A lifting pillar is a 245 mm steel pipe that stands on a 500 mm square floor plate, 20 mm thick, with a weld fillet all round the corner. Design the stiffener for that corner.

Datum: the pipe's axis and the plate's top face. The stiffeners stand radially at 22.5° and every 45° from there. M20 anchors stand at the plate's corners and mid-sides, 215 mm from the centre lines, with 37 mm washers that a socket must reach.

The crane's arms swing all round, so a tilting moment of 3.9 kN m can come from any side. It works indoors, with coolant splash. We need 1,600 a year.

If eight stiffeners carry the whole 3.9 kN m, the worst one sees 2 x 3.9 / (8 x 0.184 m) = 5.3 kN. A 10 mm plate with 98 mm of foot takes that at about 5 MPa, so plain S235 will do. It is laser-cut, needs no bend or machining, and is welded in.

I make it 110 mm long and 300 mm high, tall so that the moment enters the pipe well above the corner weld. The inner corner is cut off by 12 mm to pass over the fillet. The outer edge slopes from a 20 mm high toe to a 14 mm wide top, which leaves blunt ends that a weld can be carried round. The mid-side anchor's washer stays 59 mm from the plate's face, so a socket fits easily.

The model, in CadQuery:

```python
"""Base gusset, drawn lying flat.

The origin is where the pipe's outside, 122.5 from its axis, meets the floor plate's top face.
X runs outward from the pipe, Y up it, and Z through the gusset's thickness.
"""

import cadquery as cq

PLATE = 10
GUSSET_W = 110
GUSSET_H = 300
SNIPE = 12

result = (
    cq.Workplane("XY")
    .polyline([(0, SNIPE), (SNIPE, 0), (GUSSET_W, 0), (GUSSET_W, 20), (14, GUSSET_H), (0, GUSSET_H)])
    .close()
    .extrude(PLATE)
)
```
